- Job: a sliding bolt in a battery's lid that locks the battery in a boat's deck pocket by itself, and draws back when a key is pressed.
- Datum: pocket centre, x starboard, z 0 at the deck. The bolt slides along x, centred on y −1.
- Channel in the lid: 18.6 mm wide, 7.3 mm high, floor at z −19, from x −38.5 to a closed end at x −16.5.
- Pocket: wall at x −39, with a notch behind it to x −42.8 and z −20 to −11.
- Key: a 4 mm rod with a ball end at x −33.5, ball centre at z −11.2; it moves 4.3 mm down.
- Spring: 4.5 mm outside, 11 mm long when latched, against the channel's closed end.
- Load: 18 N, if the boat turns over. Wet and silty.
- 120 a year.

The key moves down and the bolt must move sideways, so the rod runs on a ramp in a 5 mm slot. At 40° its 4.3 mm stroke gives 4.3 × tan 40° = 3.6 mm. The nose reaches x −41.8, 2.8 mm behind the pocket's wall, so the key clears it with 0.8 mm to spare. The tail ends at x −20.5, which leaves 4 mm of channel for that travel.

The nose is bevelled underneath, 30° from upright, so the pocket's edge pushes the bolt back as the battery drops in. Its top is flat and can't be pushed back by a pull. The bolt is 7 mm high and has 1 mm of play under the notch's upper edge.

The slot leaves 13 mm of width, 5.85 mm thick at the wall: 18 N / 76 mm² = 0.24 MPa. Nylon is ample for that and slides without grease. Sintering forms ramp, slot and the 7 mm deep spring hole together. Tumbling smooths the outside, which slides in the channel, but hardly reaches into the slot or the hole. The ramp is smoothed with a needle file through the slot's open end; the hole can stay as sintered.

The part in CadQuery (millimetres):

```python
"""Battery latch."""

import math
import cadquery as cq

def tan(degrees):
    return math.tan(math.radians(degrees))


LEAD_IN = 0.4
GRIP_Y = -1
KEY_X = -33.5
LATCH_W = 18
LATCH_T = 7
LATCH_Z = -19
LATCH_X = (-41.8, -20.5)
LATCH_NOSE = 30
KEY_ROD = 4
KEY_TIP = -11.2
RAMP = 40
SPRING_D = 4.5
SPRING_SEAT = 7


def along(corners, width):
    """An end view (x, z) carried along the boat, centred on the grip."""
    return (
        cq.Workplane("XZ", origin=(0, GRIP_Y, 0))
        .polyline(corners)
        .close()
        .extrude(width / 2, both=True)
    )


AT_SPRING = (LATCH_X[1] - SPRING_SEAT, GRIP_Y, LATCH_Z + LATCH_T / 2)

(nose, tail), top, r = LATCH_X, LATCH_Z + LATCH_T, KEY_ROD / 2
ramp = lambda z: (KEY_X + r / math.cos(math.radians(RAMP)) + (z - KEY_TIP) * tan(RAMP), z)

latch = along([(nose, top), (nose, top - 1), (nose + (LATCH_T - 1) * tan(LATCH_NOSE), LATCH_Z), (tail - LEAD_IN, LATCH_Z),
               (tail, LATCH_Z + LEAD_IN), (tail, top - LEAD_IN), (tail - LEAD_IN, top)], LATCH_W)
key_slot = along([ramp(top), ramp(LATCH_Z), (nose, LATCH_Z), (nose, top)], 2 * (r + 0.5))
spring_seat = cq.Workplane("YZ", origin=AT_SPRING).circle(SPRING_D / 2 + 0.25).extrude(SPRING_SEAT)

result = latch.cut(key_slot).cut(spring_seat)
```
